The outer part of a drone's folding arm joins a hinge fitting to the motor. Take the rotor axis as datum. The fitting has a round socket, 40.2 mm in bore, from 344 to 296 mm inboard; two 4 mm pins enter it from above and below at 336 mm. The motor's clamp has a 40.04 mm bore and a stop 23 mm outboard, and two M4 screws set it level from the sides at 0. The rotor lifts with up to 270 N and twists with 12 N m. Loose turns of cable inside take 33 mm of diameter. It works outdoors, and 400 pieces are needed a year.

Both neighbours have round 40 mm seats, so drawn tube of that size fits with no machining but sawing and drilling. Socket floor and clamp stop set the length: 344 + 23 = 367 mm.

The wall is 1.5 mm, which leaves a 37 mm bore for the coiled leads. At the socket's mouth the lift gives 270 N x 0.296 m = 80 N m. Over a section modulus of 1.68 cm³ this is 48 MPa. At the pin holes, which cut the top and bottom fibres, it would be about 62 MPa even if the bonded socket took nothing. 7075 yields near 500 MPa, so there is a wide margin against yielding; fatigue at the holes is to be tested. The tube bends about 1 mm at the rotor under full lift.

The holes are 4.1 mm: one pair upright for the pins, one pair level for the clamp's screws. They are drilled in one jig, because the angle between them sets the rotor upright. Anodising protects the surface.

CAD program (FreeCAD, mm):

```python
"""Outer tube. Origin on the rotor axis."""

import FreeCAD as App
import Part
from FreeCAD import Vector

ROTOR_X = 770
HINGE_X = 390
PLUG_FLOOR = 36
PLUG_PIN_X = 44
PLUG_PIN_D = 4
TUBE_D, TUBE_WALL, TUBE_END = 40, 1.5, 23


def rod(start, end, d):
    start, end = Vector(*start), Vector(*end)
    return Part.makeCylinder(d / 2, (end - start).Length, start, end - start)


def outer_tube_holes():
    # the rods run 1 mm past the tube on each side
    r, pin = TUBE_D / 2 + 1, HINGE_X + PLUG_PIN_X - ROTOR_X
    return [((pin, 0, r), (pin, 0, -r), PLUG_PIN_D + 0.1), ((0, r, 0), (0, -r, 0), 4.1)]


start = HINGE_X + PLUG_FLOOR - ROTOR_X
tube = rod((start, 0, 0), (TUBE_END, 0, 0), TUBE_D)
tube = tube.cut(rod((start, 0, 0), (TUBE_END, 0, 0), TUBE_D - 2 * TUBE_WALL))
tube = tube.cut([rod(a, b, d) for a, b, d in outer_tube_holes()])

result = tube.removeSplitter()
Part.show(result)
```
